Fifty times a year we need the link that keeps a sprung rear axle centred under its vehicle. It joins two ball joints whose centres lie 240 mm apart at ride height, one on the frame and one on the axle; each joint has an M10 shank that reaches from 18 to 50 mm from its ball's centre, one with a right-hand and one with a left-hand thread, and each is locked with a thin nut 5 mm thick. A side knock at a rear wheel sends 3.8 kN along the link in either direction, among road dirt and water, and the axle's position must be adjustable without taking the joints off.

Opposite threads make the link a turnbuckle: each full turn changes its length by 3 mm with both joints in place. I turn it from 15 mm C45 bar, 176 mm long, so each end starts 32 mm from its ball. That puts 18 mm of shank in the rod and leaves 14 mm outside for the nut and for shortening. Lengthening draws the shank out of the rod: at least 10 mm must stay in, so it ends at 8 mm at each end. The M10 threads are 22 mm deep, which allows 4 mm of shortening at each end.

The weakest section is the ring around the thread: 3800 N / 98 mm² = 39 MPa. Buckling is no concern, even if the whole 240 mm were as thin as the shank's core (about 7.8 kN). A 5 mm cross hole at the middle takes a pin that holds the rod while the nuts are locked. The finished rod is zinc-plated against the road water.

The model, in build123d:

```python
"""Lateral rod."""

from build123d import *

ROD_START = 32
ROD_D = 15
ROD_THREAD = 22
LATERAL_X = 120
CUT = Mode.SUBTRACT


def outline(points, plane=Plane.XY):
    """A closed sketch through (x, y) or (x, y, corner radius)."""
    points = list(points)
    if sum(a[0] * b[1] - b[0] * a[1] for a, b in zip(points, points[1:] + points[:1])) < 0:
        points.reverse()
    with BuildSketch(plane, mode=Mode.PRIVATE) as sketch:
        Polygon(*[p[:2] for p in points], align=None)
        for x, y, radius in (p for p in points if len(p) == 3):
            fillet(sketch.vertices().sort_by_distance((x, y, 0))[0], radius)
    return sketch.sketch


def rounds(d, low, high, centres=((0, 0),), plane=Plane.XY, mode=Mode.ADD):
    with BuildSketch(plane.offset(low), mode=Mode.PRIVATE) as sketch:
        with Locations(*centres):
            Circle(d / 2)
    extrude(sketch.sketch, high - low, dir=plane.z_dir, mode=mode)


def holes(d, low, high, centres=((0, 0),), plane=Plane.XY):
    rounds(d, low, high, centres, plane, CUT)


def turned(profile, mode=Mode.ADD, plane=Plane.XY):
    """Revolves (radius, z) points about the plane's z."""
    revolve(outline(profile, Plane(plane.origin, plane.x_dir, -plane.y_dir)), Axis(plane.origin, plane.z_dir), mode=mode)


def tapped_m10(end, way, deep):
    turned([(r, end + way * z) for r, z in ((0, 0), (5, 0), (5, deep), (4.25, deep), (4.25, deep + 5), (0, deep + 7.55))], CUT)


span = 2 * LATERAL_X

length = span - 2 * ROD_START
with BuildPart() as rod:
    rounds(ROD_D, 0, length)
    chamfer(rod.edges().filter_by(GeomType.CIRCLE), 0.5)
    for end, way in ((0, 1), (length, -1)):
        tapped_m10(end, way, ROD_THREAD)
    holes(5, -ROD_D, ROD_D, [(0, length / 2)], Plane.XZ)  # a pin holds the rod while its nuts are locked

result = rod.part
```
